A row of twelve LED groups in an outdoor wall washer needs its light turned forward and its colours mixed. Your part covers six; the same part, turned round, covers the rest. That is 60,000 a year.

Datum: the board's top face, at the lamp's middle. The groups are centred at 16 mm and then every 32 mm, each within 10 x 7.5 mm. Screw heads 5.6 mm wide and 2.4 mm high sit on the centreline at 0, 64 and 160 mm. For location the board, 1 mm thick, has 2.2 mm holes at 54.5 and 150.5 mm, 5.2 mm off the centreline.

The part drops in between metal edges 28 mm apart. Flat glass is bonded 18.1 mm above the board and should hold the part down. From 184 mm outward a soft seal hangs under the glass, down to 15.1 mm. The lamp's profile ends at 205 mm. A flat antenna, 20 x 8 mm, needs a seat beyond the last group, clear of metal.

White polycarbonate suits this: it reflects diffusely, which mixes the colours, and moulds into a thin shell. Each bowl opens from 13 x 10.5 mm to 30 x 25 mm at a height of 11 mm, leaving 2 mm between neighbours at the 32 mm pitch. An opening of 11 x 8 mm clears the LEDs. The shell is open underneath, so it passes over the screw heads and needs no thick sections.

The glass is 7.1 mm above the rim. Two side walls, 1.2 mm thick, rise to meet it and reach all six cells, so the glass holds every one of them down. They end at 183 mm, short of the soft seal. A low rib further out stays 0.3 mm under that seal and catches it if it sags.

Two tapered pegs find the board's holes. Past the last bowl the rim runs on as a flat deck for the antenna. At 27.4 mm wide, the part has 0.3 mm of play on each side.

CAD program (CadQuery, mm):

```python
"""Reflector. Its origin is on the board's top face, 96 mm out from the lamp's middle; x runs outward and z up to the glass."""

import cadquery as cq

HEIGHT = 56
SHELF_Z = 5
WINDOW_L = 368
GLASS_T = 3
SEAL_T = 1
GLASS_SUNK = 0.4
CELLS, CELL_PITCH = 12, 32
BOARD_T = 1
PAD_T = 0.5
REFLECTOR_W, REFLECTOR_H, REFLECTOR_T, CELL_FLOOR = 27.4, 11, 1.5, 1
OPENING = (11, 8)
CELL = [(CELL_FLOOR, 13, 10.5, 1), (5, 21.5, 17.5, 2.5), (REFLECTOR_H, 30, 25, 4.5)]  # height, length, width, corner
CELL_BACK = [(0, 15.5, 13, 2), (4.5, 24.5, 20.5, 3.5), (REFLECTOR_H - REFLECTOR_T, 30.6, 26, 5)]
PEGS = [(k * CELL_PITCH + 6.5, 5.2) for k in (-1.5, 1.5)]  # locate a reflector on the board
PEG_D = 1.8
PEG_TIP = 1.3
DECK_L, REST_T, REST_PLAY = 10, 1.2, 0.3  # the outer end carries the antenna, and a rib that catches the gasket's tongue if it sags
WALL_T, WALL_END, WALL_DRAFT = 1.2, WINDOW_L / 2 - 1, 0.5  # the glass lies on two side walls, and so holds every cell down
REFLECTOR_GAP, DRAFT_PC = 0.6, 3
TONGUE_T = 2  # carries the glass's bed across the throat
ANTENNA = (8, 20, 0.2)
TOP = HEIGHT / 2
LEDGE_Z = TOP - GLASS_SUNK - GLASS_T - SEAL_T
BOARD_Z = SHELF_Z + PAD_T
BOARD_TOP = BOARD_Z + BOARD_T
REFLECTOR_X = CELLS * CELL_PITCH / 4


def section(z, length, width, corner):
    sketch = cq.Sketch().rect(length, width).vertices().fillet(corner).reset()
    return sketch.faces().val().outerWire().moved(cq.Location((0, 0, z)))


def bowls(rows):
    bowl = cq.Solid.makeLoft([section(*row) for row in rows])
    return (
        cq.Workplane("XY")
        .rarray(CELL_PITCH, 1, CELLS // 2, 1)
        .eachpoint(lambda loc: bowl.moved(loc))
    )


def reflector_cells():
    """The six bowls and their openings for the LEDs."""
    return (
        cq.Workplane("XY", origin=(0, 0, CELL_FLOOR))
        .rarray(CELL_PITCH, 1, CELLS // 2, 1)
        .rect(*OPENING)
        .extrude(-CELL_FLOOR, taper=DRAFT_PC)
        .union(bowls(CELL))
    )


RIM_X = (REFLECTOR_GAP / 2 - REFLECTOR_X, REFLECTOR_X + DECK_L)
WALL_L = WALL_END - REFLECTOR_GAP / 2

rim = (
    cq.Workplane("XY", origin=(sum(RIM_X) / 2, 0, REFLECTOR_H))
    .rect(RIM_X[1] - RIM_X[0], REFLECTOR_W)
    .extrude(-REFLECTOR_T, taper=DRAFT_PC)
)
rest = (
    cq.Workplane("XY", origin=(REFLECTOR_X, 0, REFLECTOR_H))
    .rect(REST_T, ANTENNA[1])
    .extrude(LEDGE_Z - TONGUE_T - REST_PLAY - BOARD_TOP - REFLECTOR_H, taper=DRAFT_PC / 3)
)
walls = (
    cq.Workplane("XY", origin=(RIM_X[0] + WALL_L / 2, 0, REFLECTOR_H))
    .rarray(1, REFLECTOR_W - WALL_T, 1, 2)
    .rect(WALL_L, WALL_T)
    .extrude(LEDGE_Z + SEAL_T - BOARD_TOP - REFLECTOR_H, taper=WALL_DRAFT)
)
peg = cq.Solid.makeCone(PEG_D / 2, PEG_TIP / 2, BOARD_T, dir=cq.Vector(0, 0, -1))
pegs = cq.Workplane("XY").pushPoints(PEGS).eachpoint(lambda loc: peg.moved(loc))

result = (
    rim.union(bowls(CELL_BACK))
    .cut(reflector_cells())
    .union(rest)
    .union(walls)
    .union(pegs)
)
```
